- Pulls a small four-wheeled trailer and lets it pitch at both ends.
- Front: a knuckle 10 mm wide, on a level 3 x 16 spring pin that must sit tight in this part. The knuckle sweeps a 5.6 mm radius round the pin. At full yaw this bar reaches between the cheeks of the bar ahead, which are 10.4 apart in height.
- Rear: two cheeks on the trailer, 8.4 apart and rounded to 5.25 mm radius, with a 5 mm peg 10 mm ahead of the trailer's wall. The bar must swing freely on the peg.
- The knuckle yaws 51 degrees each way about a point 4.5 mm ahead of the pin. The robot's tracks end 41.5 mm ahead of that point. The trailer's tyres reach 11 mm ahead of its wall and 49 mm to each side; they must not meet the tracks.
- From pin to peg at most 80 mm, for storage.
- Load 2.2 N, the trailer hanging. Yearly need: 20.

The length was checked in the corner case. With 42.5 mm from pin to peg, the tyres' front edge is 46 mm behind the yaw point. At 51 degrees the inner corner swings to 46 cos 51 - 49 sin 51 = 9 mm ahead of it, which leaves about 32 mm to the tracks. A bar 20 mm shorter would still leave about 20 mm, so this case does not set the length: 42.5 mm is a free choice within the 80 mm allowed.

The front fork is 16 mm wide with a 10.4 mm gap, and its root at 7 mm clears the knuckle's 5.6 mm sweep. Its hole is drilled 3 mm, so the spring pin grips. The rear eye is 8 mm wide with a 5.4 mm hole, free on the peg, and the bar is narrowed to 8 mm far enough forward to clear the round cheeks.

At 2.2 N, PLA is strong enough. Printed lying on the flats of its 10 mm body, the bar takes the pull along its layers.

The model, in build123d:

```python
"""Drawbar."""

import math
from build123d import *

SIDES = (1, -1)
RUN = 0.2
LEAD_IN = 0.4
PLATE_H = 10.5
BAR_D, BAR_L = 10, 42.5
EYE_W = 8
FORK_W, FORK_GAP, FORK_DEEP, FORK_BACK, FORK_BLEND, FORK_R = 16, 10.4, 7, 8, 8, 2
FORK_MOUTH = 0.8
PEG_FREE = 5.4
SPRING_PIN_D = 3  # nominal diameter: that of the drilled hole


def drilled(d, length, mouth=LEAD_IN):
    """A hole along x through that length, with a lead-in at both ends."""
    r, end = d / 2, length / 2
    with BuildPart() as hole:
        with BuildSketch():
            side = [(end - mouth, r), (end, r + mouth), (end, 0)]
            Polygon(*side, *[(-x, y) for x, y in reversed(side)], align=None)
        revolve(axis=Axis.X)
    return hole.part


def forked_bar(corner):
    """A round bar along +y from the fork's pin, which lies on x."""
    hole = drilled(SPRING_PIN_D, FORK_W)
    with BuildPart() as bar:
        with BuildSketch():
            flare = math.hypot(FORK_W, BAR_D) / 2 + RUN
            Polygon((0, -BAR_D), (flare, -BAR_D), (flare, FORK_BACK - 1), (BAR_D / 2 + RUN, FORK_BACK + FORK_BLEND), (BAR_D / 2 + RUN, BAR_L), (0, BAR_L), align=None)
        revolve(axis=Axis.Y)
        with BuildSketch(Plane.YZ):  # also leaves the bar two flats to print on
            with Locations((-BAR_D / 2, 0)):
                RectangleRounded(BAR_L + 2 * BAR_D, BAR_D, corner, align=(Align.MIN, Align.CENTER))
        extrude(amount=FORK_W / 2, both=True, mode=Mode.INTERSECT)
        with BuildSketch():
            RectangleRounded(FORK_GAP, 2 * FORK_DEEP, 1)
            with Locations(*[(s * FORK_GAP / 2, -BAR_D / 2) for s in SIDES]):
                RegularPolygon(FORK_MOUTH, 4)
        extrude(amount=BAR_D, both=True, mode=Mode.SUBTRACT)
        add(hole, mode=Mode.SUBTRACT)
    return bar.part


bar, hole = forked_bar(FORK_R), drilled(PEG_FREE, EYE_W)
with BuildPart() as drawbar:
    add(bar)
    with Locations((0, BAR_L, 0)):
        Cylinder(BAR_D / 2, EYE_W, rotation=(0, 90, 0))
        with Locations(*[(s * (EYE_W + BAR_D) / 2, 0, 0) for s in SIDES]):
            Box(BAR_D, PLATE_H + 4, 2 * BAR_D, mode=Mode.SUBTRACT)
        add(hole, mode=Mode.SUBTRACT)

result = drawbar.part
```
